Forty cushions a year are wanted for the shoulder straps of a load-carrying frame. Each lies between the wearer's shoulder and a strap 25 mm wide, and is glued to a cloth cover sewn under that strap.

The strap comes forward from the frame over the top of the shoulder, sloping down about 15 degrees. It curves over the front at radii of 80 to 90 mm, then runs almost straight down the chest. The cushion should begin about 100 mm behind the shoulder's middle and end on the chest, about 195 mm lower than it began. In the worst case the strap pulls with 215 N. It is worn over outdoor clothing, and the arm must swing freely beside it.

A 25 mm strap alone would cut in, so the cushion's job is area. I make it 75 mm wide, three times the strap, and about 295 mm long, which covers the whole curve from behind the shoulder to the chest. A strap in tension presses only where it bends, with its pull divided by the bend's radius and by the width that bears. At the tighter bend the cushion's inner face lies 10 mm inside the strap, at a radius of 70 mm. If its full width bears, 215 N / (70 mm × 75 mm) is about 41 kPa, against 123 kPa for the bare strap on the same shoulder. That is the best case: the strap presses on the middle 25 mm, and foam 8 mm thick spreads this by only about 8 mm to each side. If the cover spreads it no further, 41 mm bear, at about 75 kPa. So the width cuts the pressure to between a third and three fifths, and the length only has to cover the bends. A shoulder bears 41 to 75 kPa for a short pull, but not for hours.

Foam 8 mm thick bends round an 80 mm radius without creasing. It is cut flat from sheet and takes its curve when it is glued to the cover over a shoulder form.

The four corners are rounded at 22 mm. Square ones would lift, and catch on clothing and on the moving arm. The pad has no holes or seams, so left and right are the same.

CAD program (CadQuery, mm):

```python
"""Shoulder pad."""

from math import acos, sin, tan
import cadquery as cq

FRAME_Y = 150
FRAME_D = 40
FRAME_FRONT, FRAME_BACK = FRAME_Y - FRAME_D / 2, FRAME_Y + FRAME_D / 2
PANEL_T = 1.5
PLATE_T = 5
WEB_T = 1.5
FOAM_T = 8
BUCKLE_BAR = 4
STRAP_TOP = 436
SHOULDER_PAD_W = 75
SHOULDER_PAD_R = 22
ANCHOR_T = 3
ANCHOR_DROP = 20
ANCHOR_OFF = 3
STRAP_LOW = 30


def outline(corners, plane):
    """A closed profile through corners (u, v) or (u, v, radius), starting at a sharp one."""
    spots = [cq.Vector(c[0], c[1]) for c in corners]
    profile = plane.moveTo(spots[0].x, spots[0].y)
    for k, c in enumerate(corners[1:], 1):
        at = spots[k]
        if len(c) > 2:
            r = c[2]
            back = (spots[k - 1] - at).normalized()
            on = (spots[(k + 1) % len(spots)] - at).normalized()
            half = acos(max(-1, min(1, back.dot(on)))) / 2
            first = at + back * (r / tan(half))
            middle = at + (back + on).normalized() * (r / sin(half) - r)
            last = at + on * (r / tan(half))
            profile = profile.lineTo(first.x, first.y).threePointArc((middle.x, middle.y), (last.x, last.y))
        else:
            profile = profile.lineTo(at.x, at.y)
    return profile.close()


def shifted(path, by):
    """The path (u, v, bend radius) that runs `by` to the left of another."""
    spots, out = [cq.Vector(c[0], c[1]) for c in path], []
    ways = [(b - a).normalized() for a, b in zip(spots, spots[1:])]
    for k, c in enumerate(path):
        before, after = ways[max(k - 1, 0)], ways[min(k, len(ways) - 1)]
        spot = spots[k] + cq.Vector(0, 0, 1).cross(before + after) * (by / (1 + before.dot(after)))
        out.append((spot.x, spot.y, c[2] - (by if before.cross(after).z > 0 else -by)) if len(c) > 2 else (spot.x, spot.y))
    return out


def band(path, t, a, b):
    """A strip of thickness t on a path, from a to b across."""
    corners = shifted(path, t / 2) + shifted(path, -t / 2)[::-1]
    return outline(corners, cq.Workplane("XY").workplane(offset=a)).extrude(b - a)


def between(a, b, share):
    return a[0] + (b[0] - a[0]) * share, a[1] + (b[1] - a[1]) * share


HOOK_R = (BUCKLE_BAR + WEB_T) / 2
STRAP_FRONT = FRAME_FRONT - PANEL_T - ANCHOR_OFF - ANCHOR_T / 2 + HOOK_R
SHOULDER_LINE = [(STRAP_FRONT, STRAP_TOP - ANCHOR_DROP), (STRAP_FRONT, 345, 20), (15, 316, 80), (-82, 240, 90), (-92, 110, 40), (-10, STRAP_LOW, 40), (FRAME_BACK + PLATE_T / 2, STRAP_LOW)]
PAD_LINE = [between(*SHOULDER_LINE[1:3], 0.25), *SHOULDER_LINE[2:4], between(*SHOULDER_LINE[3:5], 0.75)]
PAD_FOAM_PATH = shifted(PAD_LINE, 1.5 * WEB_T + FOAM_T / 2)

result = (
    band(PAD_FOAM_PATH, FOAM_T, -SHOULDER_PAD_W / 2, SHOULDER_PAD_W / 2)
    .edges()
    .filter(lambda e: abs(e.Length() - FOAM_T) < 1e-3)
    .fillet(SHOULDER_PAD_R)
)
```
